- Supports the free side of a robot's wrist, and lets a cable through along the joint's axis.
- Datum: wrist's middle plane, x outward along the bend axis.
- Fixed side: fork cheek with an Ø40 bore, a Ø62 recess with its floor at x = 44, an O-ring at the bore, and four M3 threads on Ø50, which run through to the wet gap between cheek and wrist. The cheek's outside is at x = 47.
- Moving side: 35×47×7 ball bearing from x = 25.5 to 32.5, which must float along the axis, and a 40×47×4 shaft seal from 33 to 37. A reducer on the wrist's other side locates the joint, and the bearing with it.
- A cable holder turns inside with the wrist and sweeps Ø24.2.
- A flat cable coil slides over the outer face at x = 47, so nothing may stand up there.
- Radial load up to 550 N at the bearing; ±120° of swing.
- Coolant outside. 1,200 a year.

A bearing seat and a seal land must share one axis, so this is a turned part. C45 gives the seal's lip a firm track. Journal and land are ground, and the sleeve is blackened.

- **Journal:** Ø34.98 and 7.5 mm long. The bearing slides on it with 0.5 mm to spare before the step, so the sleeve does not load the joint sideways.
- **Land:** Ø39.91. It carries the seal's lip. In the cheek's Ø40 bore it has 0.09 mm of play, so that the sleeve lines itself up with the bearing before its screws are tightened. Their friction then holds it: 4 × 2,000 N × 0.12 = 960 N, against 550 N.
- **Bore:** Ø29, which leaves 2.4 mm round the turning cable holder. The wall under the journal is 3 mm. At the step, 550 N acts only 4 mm away, so strength does not decide it.
- **Flange:** Ø60 and 3 mm thick, so it ends level with the cheek. The four M3 screws are countersunk, because the coil slides over them. Their threads reach the coolant outside the O-ring, so they go in with a sealing threadlocker.
- **Outer mouth:** a 4 mm chamfer, so the cable does not bend over a sharp edge.

The part in FreeCAD (millimetres):

```python
"""Wrist sleeve, drawn along z: z = 0 lies at the brief's x = 25.5, and z points outward as x does."""

import math
import FreeCAD as App
import Part
from FreeCAD import Vector

LEAD_IN = 0.5
FLOAT = 0.09
RING_GRIP = 0.02  # taken off the bearing's bore, for a g5 journal
CLEAR = {3: 3.4, 4: 4.5, 5: 5.5, 6: 6.6, 8: 9, 10: 11}
WRIST_BEARING = (35, 47, 7)
WRIST_SEAL = (40, 47, 4)
END_FLOAT = 0.5  # a support bearing slides on its sleeve, because the reducer locates the joint
FORK_FLOOR = 44
SLEEVE_5_FLANGE = 60
SLEEVE_5_BOLTS = 50
SLEEVE_5_T = 3
WRIST_X = 37
WRIST_BEARING_X = WRIST_X - WRIST_SEAL[2] - END_FLOAT - WRIST_BEARING[2]


def ring(count, circle, first=0.5):
    angles = [math.radians((k + first) * 360 / count) for k in range(count)]
    return [(circle / 2 * math.cos(a), circle / 2 * math.sin(a)) for a in angles]


def contour(points):
    """A turned section (r, z); a third number chamfers that corner."""
    out = []
    for before, here, after in zip(points[-1:] + points[:-1], points, points[1:] + points[:1]):
        corner = Vector(here[0], 0, here[1])
        if len(here) > 2:
            for other in (before, after):
                out.append(corner + (Vector(other[0], 0, other[1]) - corner).normalize() * here[2])
        else:
            out.append(corner)
    return out


def turned(points):
    corners = contour(points)
    face = Part.Face(Part.makePolygon(corners + corners[:1]))
    return face.revolve(Vector(0, 0, 0), Vector(0, 0, 1), 360)


def sleeve_section(bearing, seal, reach, flange, thick, wall):
    """The journal (g5) ends at z = 0, and the flange begins at reach; the shaft seal runs between them."""
    journal, width, body = (bearing[0] - RING_GRIP) / 2, bearing[2] + END_FLOAT, (seal[0] - FLOAT) / 2
    bore, top = bearing[0] / 2 - wall, reach + thick
    return [(bore, 0, 1), (journal, 0, LEAD_IN), (journal, width), (body, width, 1), (body, reach), (flange / 2, reach), (flange / 2, top, LEAD_IN), (bore, top, 4)]


WRIST_SLEEVE = sleeve_section(WRIST_BEARING, WRIST_SEAL, FORK_FLOOR - WRIST_BEARING_X, SLEEVE_5_FLANGE, SLEEVE_5_T, 3)


def sleeve_cuts(section, size, circle):
    top, reach = section[-1][1], section[4][1]
    cuts = []
    for x, y in ring(4, circle):
        # flange screws
        cuts.append(Part.makeCylinder(CLEAR[size] / 2, top - reach + 1, Vector(x, y, reach - 1)))
        # screw heads
        cuts.append(Part.makeCone(0, 3.4, 3.4, Vector(x, y, top - 3.4)))
    return cuts


sleeve = turned(WRIST_SLEEVE)
for tool in sleeve_cuts(WRIST_SLEEVE, 3, SLEEVE_5_BOLTS):
    sleeve = sleeve.cut(tool)

result = sleeve
Part.show(result)
```
